A quadcopter carries its battery and cargo on this deck. Positions in mm from the frame centre, nose to -y.
- Stands on M3 posts at (±52.5, ±59), (±22, ±62), (±17, 159), (±22.5, -163).
- Load 6.5 kg, held by 25 mm straps: 130 N in flight, 640 N on landing.
- Propellers 330 across turn at (±201.5, ±205); keep 10 clear.
- Battery sockets at (±14, 141): housing 15.8 x 8.2, M2.5 screws 20 apart.
- Receiver at (0, 105): 20 square, M2.
- Camera plates below at x = ±10.75, 2.5 thick; tabs 8 long about y = -149 rise 1.2 into this deck and may not come through.
- Lens below the nose, front at y = -163, tilts up 40°.
- Nose fitting: M3 at (±18, -124), screwed from below.
- Antenna lead passes the tail within x = ±11.5, behind y = 155.
- Outdoor use; 2,000 a year.

The propellers shape this plate. The load wants a wide deck, so it is 115 x 127 mm in the middle. Then it narrows to 74 mm, 55 mm at the tail and 50 mm at the nose, which leaves about 15 mm to the propeller circles.

Carbon-epoxy sheet of 2.5 mm, routed, gives a stiff deck with every opening cut in the flat. Three rows of strap slots are 27 mm long for 25 mm straps. A sharp edge of routed carbon would saw through a loaded strap, so the slots' edges are broken by 0.3 mm on both faces. The other windows and the outline are drawn sharp, and get the same break after routing. The camera tabs enter pockets 1.6 mm deep, which leave 0.9 mm of closed skin above.

Beside each battery socket only 0.55 mm would remain between window and screw hole. That web would splinter, so I open the holes into the window. The nose fitting gets 4.25 mm holes for nuts pressed in from above, so its screws draw them in.

The nose is hollowed between two horns to keep the plate out of the lens's view, and the tail is notched 23 mm wide for the antenna lead. The other large windows save mass.

The part in build123d (millimetres):

```python
"""Top plate."""

from math import sqrt
from build123d import *

PLATE_T = 2.5
CLAMP_T = TOP_T = CAMERA_PLATE_T = PLATE_T
M2_CLEAR = 2.2
M2_5_CLEAR = 2.7
M3_CLEAR = 3.2
WINDOW_R, TIGHT_R = 1.2, 0.8  # inside radius of a routed window, and of a corner that must clear a square part
LEAD_IN = 0.3  # on corners and mouths that meet in assembly
EDGE_BREAK = 0.3  # on both faces, round the outline and all windows; drawn at the strap slots only
M3 = 3
M4 = 4
PRESS_NUT = {M3: (4.25, 5.56, 1.5), M4: (6.4, 8.74, 2)}  # KF2 broaching nut: hole in the plate, body across, body high
DECK_W, DECK_L, DECK_R = 115, 127, 5
BAY_W, BAY_START, BAY_BLEND_R = 74, 78, 28
STEP_R = 4
TAIL_W, TAIL_END, TAIL_R = 55, 163, 8
TAIL_STEP = (121, 130)
TAIL_NOTCH_W, TAIL_NOTCH_AT = 23, 155
NOSE_W = 50
NOSE_STEP = (-126, -138)
HORN_R = 3.5
CORNER_POST, INNER_POST, TAIL_POST, NOSE_POST = (52.5, 59), (22, 62), (17, 159), (22.5, -163)
STRAP_SLOT_L, STRAP_PITCH = 27, 38
CENTRE_SLOT_W, SIDE_SLOT_W = 5, 3.5
LONG_SLOT_X = (28, 32)
LONG_SLOTS_Y = ((68, 120), (-66, -128))  # from the deck to the point
LONG_SLOT_POINT, LONG_SLOT_HEEL = 7, 3
BRACKET_WINDOW = ((23, 19), (31, 24), (34, 21), (34, 13), (28, 9), (28, -14), (35, -20), (31, -24), (23, -18))
ANGLED_WINDOW = ((4, 62), (9, 62), (17, 71), (7, 71))
XT60_AT, XT60_WINDOW, XT60_SCREWS = (14, 141), (16.2, 8.5), 20  # XT60E1-M battery socket: housing 15.8 x 8.2, two M2.5
XT60_NECK = 1.8  # opens each screw hole to the window, where a web of 0.55 would splinter
RECEIVER_Y, RECEIVER = 105, 20  # 20 square with M2
TIE_SLOT, TIE_SLOTS_Y = (10, 2), (-118, -130)
NOSE_NUT = (18, -124)  # for a fitting under the nose; the nuts stand on the plate, so that its screws draw them in
CAMERA_W = 19  # micro FPV camera, 19 wide with M2 holes
CAMERA_Y = -148
TOP_TAB = (-1, 8)
TAB_PLAY = 0.1
TAB_SIDE_PLAY = 0.2
TAB_POCKET = 1.6


def pair(x, y):
    return [(x, y), (-x, y)]


def four(x, y):
    return [(x, y), (-x, y), (-x, -y), (x, -y)]


CORNER_POSTS = four(*CORNER_POST)
BODY_POSTS = [*pair(*TAIL_POST), *four(*INNER_POST), *pair(*NOSE_POST)]
POSTS = [*CORNER_POSTS, *BODY_POSTS]
CAMERA_PLATE_X = (CAMERA_W + CAMERA_PLATE_T) / 2


def rounded(corners):
    """A polygon through corners (x, y, radius); a radius of 0 leaves the corner sharp."""
    with BuildSketch(mode=Mode.PRIVATE) as polygon:
        Polygon(*[corner[:2] for corner in corners], align=None)
        for x, y, radius in corners:
            if radius:
                fillet(polygon.vertices().sort_by_distance((x, y, 0))[0], radius)
    return polygon.sketch


def both_sides(half):
    """The corners of the +x side, followed by their images on the -x side."""
    return [*half, *[(-x, y, radius) for x, y, radius in reversed(half)]]


def body_outline(side):
    """Outline of a body plate: its +x side from the tail forward, then the nose with two horns and the hollow for the lens."""
    x, y = NOSE_POST
    hollow_r = x**2 / (4 * HORN_R)  # touches both horns, and reaches as far back as they do
    touch = Vector(x, y) + (Vector(0, y + HORN_R - hollow_r) - Vector(x, y)).normalized() * HORN_R
    neck = (NOSE_W / 2, y + sqrt(HORN_R**2 - (NOSE_W / 2 - x) ** 2), STEP_R)
    corners = both_sides([*reversed([*side, neck])])
    with BuildSketch(mode=Mode.PRIVATE) as outline:
        with BuildLine():
            Polyline(*[corner[:2] for corner in corners])
            for way in (1, -1):
                ThreePointArc((way * neck[0], neck[1]), (way * (x + HORN_R), y), (way * touch.X, touch.Y))
            ThreePointArc(touch, (0, y + HORN_R), (-touch.X, touch.Y))
        make_face()
        for corner_x, corner_y, radius in corners:
            fillet(outline.vertices().sort_by_distance((corner_x, corner_y, 0))[0], radius)
    return outline.sketch


def tab_slots(middle, length):
    """The two slots for a tab of the camera plates, with relieved corners."""
    across, along = CAMERA_PLATE_T + 2 * TAB_SIDE_PLAY, length + 2 * TAB_PLAY
    inset = TIGHT_R / 2
    with BuildSketch(mode=Mode.PRIVATE) as slots:
        with Locations(*pair(CAMERA_PLATE_X, CAMERA_Y + middle)):
            Rectangle(across, along)
            with Locations(*four(across / 2 - inset, along / 2 - inset)):
                Circle(TIGHT_R)
    return slots.sketch


def led_in(d):
    """A hole's radius and that of its chamfered mouth."""
    return d / 2, d / 2 + LEAD_IN


def upright(point, z):
    return Location((*point, z))


side = [(TAIL_NOTCH_W / 2, TAIL_NOTCH_AT, WINDOW_R), (TAIL_NOTCH_W / 2, TAIL_END, WINDOW_R), (TAIL_W / 2, TAIL_END, TAIL_R),
        (TAIL_W / 2, TAIL_STEP[1], STEP_R), (BAY_W / 2, TAIL_STEP[0], STEP_R), (BAY_W / 2, BAY_START, BAY_BLEND_R),
        (DECK_W / 2, DECK_L / 2, DECK_R), (DECK_W / 2, -DECK_L / 2, DECK_R), (BAY_W / 2, -BAY_START, BAY_BLEND_R),
        (BAY_W / 2, NOSE_STEP[0], STEP_R), (NOSE_W / 2, NOSE_STEP[1], STEP_R)]
inner, outer = LONG_SLOT_X
with BuildPart() as plate:
    extrude(body_outline(side), amount=TOP_T, dir=(0, 0, 1))
    # Strap slots, with broken edges so that they don't cut the straps
    with BuildSketch():
        with GridLocations(0, STRAP_PITCH, 1, 3):
            SlotOverall(STRAP_SLOT_L, CENTRE_SLOT_W, rotation=90)
            with Locations(*pair(CORNER_POST[0], 0)):
                SlotOverall(STRAP_SLOT_L, SIDE_SLOT_W, rotation=90)
    extrude(amount=TOP_T, mode=Mode.SUBTRACT)
    chamfer([edge for face in plate.faces().filter_by(Axis.Z) for wire in face.inner_wires() for edge in wire.edges()], EDGE_BREAK)
    # Windows for the battery sockets, and tie slots
    with BuildSketch():
        with Locations(*pair(*XT60_AT)):
            RectangleRounded(*XT60_WINDOW, TIGHT_R)
            Rectangle(XT60_SCREWS, XT60_NECK)
            with GridLocations(XT60_SCREWS, 0, 2, 1):
                Circle(M2_5_CLEAR / 2)
        with Locations(*[(0, y) for y in TIE_SLOTS_Y]):
            SlotOverall(*TIE_SLOT)
    extrude(amount=TOP_T, mode=Mode.SUBTRACT)
    # Pockets in the underside for the camera plates
    extrude(tab_slots(*TOP_TAB), amount=TAB_POCKET, mode=Mode.SUBTRACT)
    # Shaped windows, alike on both sides
    windows = [BRACKET_WINDOW, ANGLED_WINDOW, [(x, -y) for x, y in ANGLED_WINDOW]]
    for start, end in LONG_SLOTS_Y:
        way = 1 if end > 0 else -1
        windows.append([(inner, start), (outer, start + way * LONG_SLOT_HEEL), (outer, end - way * LONG_SLOT_POINT), (inner, end)])
    for window in windows:
        for way in (1, -1):
            extrude(rounded([(way * x, y, WINDOW_R) for x, y in window]), amount=TOP_T, dir=(0, 0, 1), mode=Mode.SUBTRACT)
    with Locations(*[upright(post, TOP_T) for post in POSTS]):
        CounterSinkHole(*led_in(M3_CLEAR), counter_sink_angle=90)
    with Locations(*pair(*NOSE_NUT)):
        Hole(PRESS_NUT[M3][0] / 2)
    with Locations((0, RECEIVER_Y)), GridLocations(RECEIVER, RECEIVER, 2, 2):
        Hole(M2_CLEAR / 2)

result = plate.part
```
